Where three 20 mm jaw slots meet in the top of a gripper, 120° apart, a 50 mm opening needs a lid that keeps out a 1 mm wire (IP40). From the body's top face, the lid's seat lies 2 mm down in a recess that follows the lid's outline with 0.3 mm to spare all round, a moving wedge rises to 2.5 mm below the face, and fingers sweep past 1 mm above it. M4 threads wait at 30 mm radius, midway between the slots; the jaws' full-height necks come in to 31.6 mm from the centre when closed, and when they are open only low tongues, 2.3 mm below the face, reach in to 31.3 mm. Yearly need: 400.

A flat lid is enough, so it is laser-cut from 304 sheet, which needs no coating, then drilled and countersunk in a jig.

The sheet is 2.5 mm thick. On its seat it stands 0.5 mm above the body and leaves 0.5 mm under the fingers. The screws are countersunk, because any raised head would use up that gap.

The outline is a triangle with cut corners. Its long sides face the jaws at 31 mm from the centre: 0.6 mm short of the closed necks and 0.3 mm short of the open tongues, both well under the 1 mm wire. The short sides lie at 39 mm, which leaves 9 mm of sheet outside each screw's centre. The corners are rounded to R5.

The model, in build123d:

```python
"""Top cover. z = 0 at its underside, which lies on the seat 2 mm below the body's top face."""

from build123d import *

CLEARANCE = {3: 3.4, 4: 4.8, 6: 6.6, 10: 11}
JAW_ANGLES = (270, 30, 150)
GROOVE_SIDE, BACK_SIDE, PORT_SIDE = SIDE_ANGLES = (330, 90, 210)
COVER_LONG = 31
COVER_SHORT = 39
COVER_R = 5
COVER_PCD = 60
COVER_SINK_D = 8.1
COVER_T = 2.5


def triangle(apothem, angle, mode=Mode.ADD):
    """An equilateral triangle with one side square to angle."""
    return RegularPolygon(apothem, 3, major_radius=False, rotation=angle + 180, mode=mode)


def cover_outline(gap=0):
    with BuildSketch() as outline:
        triangle(COVER_LONG + gap, JAW_ANGLES[0])
        triangle(COVER_SHORT + gap, BACK_SIDE, Mode.INTERSECT)
        fillet(outline.vertices(), COVER_R + gap)
    return outline.sketch


with BuildPart() as cover:
    extrude(cover_outline(), COVER_T)
    with Locations((0, 0, COVER_T)), PolarLocations(COVER_PCD / 2, 3, BACK_SIDE):
        CounterSinkHole(CLEARANCE[4] / 2, COVER_SINK_D / 2, counter_sink_angle=90)

result = cover.part
```
